Design the bearing seat that keeps a ball from being pulled out of its socket.

- The ball is 120 mm across, hardened. Its centre is the datum, with z pointing out of the socket along the leg.
- The seat is fixed in a steel ring with a 128 mm bore. The ring's shoulder is at z = 27 and is open to 118 mm.
- A rubber wiper, 118 mm across, lies in that opening from z = 30 and needs support from behind.
- Ring and seat go over the ball together, from the leg's side.
- Springs behind the ball load the seat with 65 kN. A pulling leg adds 54 kN and a pushing leg takes as much off, reversing at up to 100 Hz. In a runaway the leg may jerk once with 340 kN.
- Grease comes from the socket's side, at z = −17.
- The seat may not work loose or turn.
- 144 pieces a year.

The seat never gets a rest: even a pushing leg leaves 11 of the springs' 65 kN on it. So pressure and lubrication decide it. Phosphor bronze, turned and lapped to the ball, suits slow swinging on hard steel.

It starts at z = 8, just in front of the ball's widest circle, so it can be put on from the leg's side. From there it bears to z = 29.5, where its opening is 104.5 mm and the 120 mm ball can't pass. Less groove and flutes, the projected area is about 2,330 mm²: 28 MPa from the springs, and 51 MPa while the leg pulls. A runaway's jerk makes it 174 MPa, and about 230 MPa on the shoulder; whether the bronze bears that once is to be tested.

An outside of 128.11 mm gives 0.11 mm of interference, which keeps the seat from turning with the ball. It also closes the hollow by some 0.09 mm, so the hollow is finish-turned and lapped after the seat is pressed into its ring. Its shoulder passes the thrust to the ring. A 117 mm nose reaches 3 mm further, through the ring's opening, and backs the wiper.

Grease enters by four flutes at the wide end and spreads in a ring groove 7 mm in.

CAD program (FreeCAD, mm):

```python
"""Outer seat."""

import math
import FreeCAD as App
import Part
from FreeCAD import Vector

Z = Vector(0, 0, 1)
BALL_R = 60
SEAT_D, SEAT_PRESS, SEAT_NOSE_D = 128, 0.11, 117
OUTER_SEAT = (8, 29.5, 27, 30)  # its wide end, the end of its hollow, its shoulder, its narrow end
GREASE_GROOVE, GREASE_WAYS, GREASE_WAY_D = (7, 2, 2), 4, 3.969  # from the seat's wide end, wide, deep
LEAD = 1


def on_ball(z, r=BALL_R):
    return Vector(math.sqrt(r * r - z * z), 0, z)


def seat_section():
    """Outside and hollow of a bronze seat. The outer one has a nose that reaches past its shoulder, into the ring's mouth."""
    near, far, shoulder, end = OUTER_SEAT
    r, out = (SEAT_D + SEAT_PRESS) / 2, LEAD / 2
    land, mouth = on_ball(far), on_ball(near)
    start = Vector(r - out, 0, near)
    outside = Part.makePolygon([
        start,
        Vector(r, 0, near + out),
        Vector(r, 0, shoulder - out),
        Vector(r - out, 0, shoulder),
        Vector(SEAT_NOSE_D / 2, 0, shoulder),
        Vector(SEAT_NOSE_D / 2, 0, end),
        Vector(land.x, 0, end),
        land,
    ])
    inside = Part.Arc(land, on_ball((near + far) / 2), mouth).toShape()
    face = Part.LineSegment(mouth, start).toShape()
    return Part.Face(Part.Wire(outside.Edges + [inside, face]))


def grease_ways():
    """A seat's ring groove, and the flutes that lead to it from the wide end."""
    (along, width, depth), near = GREASE_GROOVE, OUTER_SEAT[0]
    lead = 0.5
    ball = on_ball(near + along)
    ring = Part.makeCylinder(round(ball.x + depth), width, Vector(0, 0, ball.z - width / 2))
    flute = Part.makeCylinder(GREASE_WAY_D / 2, along + lead,
                              Vector(1 - round(on_ball(near).x), 0, near - lead))
    flutes = [flute.rotated(Vector(0, 0, 0), Z, k * 360 / GREASE_WAYS) for k in range(GREASE_WAYS)]
    return ring, flutes


ring, flutes = grease_ways()
part = seat_section().revolve(Vector(0, 0, 0), Z, 360)
part = part.cut(ring)
part = part.cut(flutes)

result = part.removeSplitter()
Part.show(result)
```
